When a small submarine lies alongside, a line is passed across its back, under the bars of two carrying rails. Two small fairleads shall keep that line from creeping forward along the hull.

- Hull: painted aluminium cylinder, 140 mm radius, a pressure hull that may not be drilled.
- One fairlead sits 14° to each side of the top.
- The rails' openings are 120 mm long, and the fairleads sit near the middle of that length. The rails' bars pass 16 mm above the hull.
- A line dragged aft must ride over the fairlead; once behind it, the line must stay there.
- The line may pull forward with 250 N, shared by the two.
- Sea water and sun; 24 a year.

A wedge does what is asked: a line coming from ahead climbs a 31° slope, drops behind a square face and is held there. The wedge is 7.9 mm high, half the room under the rails' bars, so the line can pass over it. It is 10 mm wide and about 19 mm long, and all its edges but the sole's are rounded 2 mm to spare the rope. To round only the two upper edges across its width would not do: a held line that pulls forward bends round the upright edges at both sides of the square face, and a line that rides across bends down toward the hull over the long edges at both sides of the slope and the top.

It may only be bonded. The sole is hollowed to 140.1 mm radius, for a 0.1 mm bond line over some 187 mm². Half of 250 N makes 125 / 187 = 0.7 MPa of shear, modest for an epoxy. The low height also keeps the tilting load on the bond small.

Sintered PA12 gives the hollow sole without tooling, and is kinder to rope than a cut metal edge.

The model, in CadQuery:

```python
"""Fairlead, drawn at the top of the hull and turned 14 degrees to its place; x runs aft and z up from the hull's axis."""

import cadquery as cq

BOND = 0.1
HULL_R = 140
SOLE = HULL_R + BOND

hull = cq.Workplane("YZ").circle(SOLE).extrude(300, both=True)

fairlead = (
    cq.Workplane("XZ")
    .polyline([(-12, 139), (3, 148), (9, 148), (9, 139)])
    .close()
    .extrude(5, both=True)
    .edges("not <Z")
    .fillet(2)  # every edge that a line can bend round
    .cut(hull)
)

result = fairlead
```
